A robot's screen stands on a mast: a load-bearing tube, hidden by a front and a rear shell. You design the rear shell, 200 a year.

Datum: the mast's front face, its centre line and its bottom edge. The mast is 665 mm tall and 53 mm deep. The tube is 80 mm wide, its rear face is 51 mm behind the front, and it has M4 threads at ±24 mm, at heights 40, 330 and 620.

The front shell is an open channel, 184 mm wide outside, of 2 mm sheet, with sides running back the full 53 mm. It goes on last, from the front, and is held by M4 screws from the sides, 29 mm behind the front face, at heights 61, 108, 248, 295, 435 and 482 on each side. They need something to screw into. Once both are on, nobody can reach inside. People will grab the mast.

The rear shell has to close the back and also give the front shell its threads. A channel does both: a back 179 mm wide that goes between the front shell's sides, and two flanges that lie against them. The front shell is 180 mm wide inside, and a channel of the same width would leave nothing for paint or for the folds' tolerance. This one has half a millimetre of play on each side; the side screws then draw the front shell's sides onto the flanges.

It is 2 mm 5052 aluminium, laser cut with all its holes and folded twice. The back fills the 2 mm between the tube and the mast's rear, so it lies flat on the tube and a grabbing hand's push goes into the tube. Six 4.5 mm holes fix it there.

The flanges run forward from the rear to 17 mm behind the front face. That takes in the screw line at 29 mm with 12 mm to the edge, and stays clear of the front.

Two millimetres hold fewer than three turns of M4. The twelve side holes are therefore 5.4 mm, for clinch nuts pressed in beforehand, since no hand can hold a nut later.

CAD program (build123d, mm):

```python
"""Mast back."""

import math
from build123d import *

TOP_Z = 358
TOP_PLATE_T = 2
MAST_X, MAST_D, MAST_W, MAST_T, MAST_Z1 = -408, 53, 184, 2, 1025
MAST_Z0 = TOP_Z + TOP_PLATE_T
MAST_SIDE_ZS, MAST_SIDE_X = [z + k for z in (421, 608, 795) for k in (0, 47)], -379
MAST_BACK_ZS = (400, 690, 980)
MAST_BACK_Y = 24
MAST_PLAY = 0.5  # on each side, between the flange and the front shell: for paint and the folds' tolerance
CLEAR = {3: 3.4, 4: 4.5, 5: 5.5, 6: 6.6, 8: 9, 10: 11}
CUT = Mode.SUBTRACT
UP = (0, 0, 1)
REAR = (1, 0, 0)
FRONT = (-1, 0, 0)
LEFT = (0, -1, 0)
FOOTED = (Align.CENTER, Align.CENTER, Align.MIN)


def at(point, z=UP, x=None):
    """A place whose z axis points that way."""
    return Plane(origin=point, z_dir=z, x_dir=x or (REAR if abs(z[0]) < 0.5 else LEFT)).location


def outline(*corners):
    """Adds a closed outline to the sketch; a corner is (x, y) or (x, y, radius)."""
    ends = []
    for before, corner, after in zip(corners[-1:] + corners[:-1], corners, corners[1:] + corners[:1]):
        p = Vector(corner[:2])
        if len(corner) == 2:
            ends.append((p, None, p))
            continue
        a, b = (Vector(before[:2]) - p).normalized(), (Vector(after[:2]) - p).normalized()
        half = math.acos(a.dot(b)) / 2
        run = corner[2] / math.tan(half)
        ends.append((p + a * run, p + (a + b).normalized() * (corner[2] / math.sin(half) - corner[2]), p + b * run))
    edges = []
    for (start, middle, end), following in zip(ends, ends[1:] + ends[:1]):
        if middle is not None:
            edges.append(Edge.make_three_point_arc(start, middle, end))
        if (following[0] - end).length > 1e-6:
            edges.append(Edge.make_line(end, following[0]))
    add(Face(Wire(edges)))


def folded(line, t, r):
    """Adds the section of a bent sheet to the sketch: its middle line, thickness and inside radius."""
    points = [Vector(p) for p in line]
    ways = [(b - a).normalized() for a, b in zip(points, points[1:])]
    sides = {1: [], -1: []}
    for p, a, b in zip(points, ways[:1] + ways, ways + ways[-1:]):
        across, turn = Vector(-a.Y - b.Y, a.X + b.X) / (1 + a.dot(b)), a.cross(b).Z
        for side, corners in sides.items():
            q = p + across * (side * t / 2)
            corners.append((q.X, q.Y) if abs(turn) < 1e-9 else (q.X, q.Y, r if turn * side > 0 else r + t))
    outline(*sides[1], *sides[-1][::-1])


def rods(d, points, way, length, mode=Mode.ADD):
    with Locations(*[at(p, way) for p in points]):
        Cylinder(d / 2, length, align=FOOTED, mode=mode)


def holes(d, points, way, depth):
    rods(d, points, way, depth, CUT)


def mast_side_holes(d, y):
    for s in (-1, 1):
        holes(d, [(MAST_SIDE_X - MAST_X, s * y, z - MAST_Z0) for z in MAST_SIDE_ZS], (0, -s, 0), MAST_T)


y, x = MAST_W / 2 - 1.5 * MAST_T - MAST_PLAY, MAST_D - MAST_T / 2
with BuildPart() as p:
    with BuildSketch():
        folded([(17, -y), (x, -y), (x, y), (17, y)], MAST_T, MAST_T)
    extrude(amount=MAST_Z1 - MAST_Z0)
    mast_side_holes(5.4, MAST_W / 2 - MAST_T - MAST_PLAY)
    holes(CLEAR[4], [(MAST_D, s * MAST_BACK_Y, z - MAST_Z0) for z in MAST_BACK_ZS for s in (-1, 1)], FRONT, MAST_T)

result = p.part
```
